We need the roof of a mower's cutting chamber, 300 a year, above a blade that sweeps a 530 mm circle in wet clippings. From the blade's axis, an 8 mm plate 176 mm square sits on the roof and carries the motor, with a 70 mm pilot bore and four M8 screws on a 156 mm circle at 45 degrees to the machine's length, whose tips stand out 2 mm below the plate; a 3 mm wall hangs under the roof's edge and must clear the blade by 5 mm, a bar closes the front with its face 350 mm ahead, and the tracks' wheel bolts end 281 mm to either side. The deck hangs by four pairs of ears centred 205.5 mm to the sides, and if it snags the lift may pull with 1300 N on the two rear pairs alone, whose bases run from 96 to 162 mm behind the axis and whose pins lie 192 mm behind it.

The blade's radius of 265 mm, a 7 mm gap and the 3 mm wall set the half width at 275 mm, which leaves 6 mm to the wheel bolts. Behind the axis the outline is a half circle, so the gap to the blade stays even. Ahead it runs straight to the bar's face at 350 mm.

It is a flat blank of 3 mm S235, cut by laser. S235 welds readily to the wall, bar, ears and motor plate.

In a snag each rear pair of ears may take 650 N. Its pin lies 9 mm behind the wall, so most of the pull goes into the wall through the short strip of sheet behind the base. Whether 3 mm sheet stays flat there is to be tested.

The centre hole is 71 mm, slightly over the pilot bore, so the motor plate alone centres the motor. Four 10 mm holes clear the screw tips, which end inside the sheet's thickness.

The part in CadQuery (millimetres):

```python
"""Deck top."""

import cadquery as cq

DECK_R = 275
DECK_T = 3
DECK_FRONT = -350
CUTTER_Y = 0  # the blade's axis
CUTTER_PILOT = 70
CUTTER_PCD = 156

DECK_AHEAD = DECK_FRONT - CUTTER_Y

# Round behind the cutter, square in front.
top = (
    cq.Workplane("XY")
    .moveTo(-DECK_R, DECK_AHEAD)
    .lineTo(DECK_R, DECK_AHEAD)
    .lineTo(DECK_R, 0)
    .threePointArc((0, DECK_R), (-DECK_R, 0))
    .close()
    .extrude(DECK_T)
)

cutter_holes = (
    cq.Workplane("XY")
    .circle(CUTTER_PILOT / 2 + 0.5)
    .polarArray(CUTTER_PCD / 2, 45, 360, 4)
    .circle(5)  # clears the motor screws' tips
    .extrude(DECK_T)
)

result = top.cut(cutter_holes)
```
